- In the spring drive of a 12 kV load break switch, a pawl on a turning carrier takes the main shaft along. This piece backs the small spring that pushes the pawl into engagement.
- It stands on the outer face of the carrier's inner cheek, a 5 mm steel plate. The outer cheek begins 27 mm from that face.
- The spring's line runs parallel to the cheek, 17.5 mm from its face, and passes 14 mm from the pawl's pivot axis. Measured along that line from the point nearest the pivot, the spring's fixed end lies at 14 mm.
- Spring: 6 mm outside, 23 mm free, 1.8 N/mm, squeezed to 12 mm with the pawl lifted. The pawl swings 19°, and the spring's end must not wander.
- Dry room, 2,000 operations.
- 2,000 pieces a year.

The brief asks for a firm, located end for a light spring, held out from a plate. A short block of S235 does this: 12 x 10 mm flat bar, sawn 23.5 mm long and welded by one end to the cheek.

- **Pocket:** 6.5 mm across and 2 mm deep, milled into one side 17.5 mm from the welded end. It holds the 6 mm spring in place while the pawl swings 19°.
- **Length:** the block runs 6 mm past the pocket's centre. That leaves 2.75 mm of wall beyond the pocket and 3.5 mm of air to the outer cheek.
- **Strength:** the spring gives 11 mm x 1.8 N/mm = 20 N. At the weld that is 20 x 17.5 = 350 N mm on a section modulus of 240 mm³, or 1.5 MPa. So the pocket sets the bar's size, not the load, and plain mild steel, which welds easily, is enough.

The model, in FreeCAD:

```python
"""Spring seat. The cheek's outer face is z = 0, and the block stands out from it toward -z; the pocket opens at x = 0.
INNER_CHEEK and PAWL_Y are measured from the middle of the switch."""

import FreeCAD as App
import Part
from FreeCAD import Vector

CHEEK_T = 5
INNER_CHEEK = 272
PAWL_Y = 294.5
SEAT_W = 12
POCKET_D = 6.5
POCKET_DEPTH = 2


def make_spring_seat():
    middle = INNER_CHEEK + CHEEK_T - PAWL_Y
    bottom = middle - SEAT_W / 2
    seat = Part.makeBox(SEAT_W, 10, -bottom, Vector(0, -5, bottom))
    pocket = Part.makeCylinder(POCKET_D / 2, POCKET_DEPTH, Vector(0, 0, middle), Vector(1, 0, 0))
    return seat.cut(pocket)


result = make_spring_seat()
Part.show(result)
```
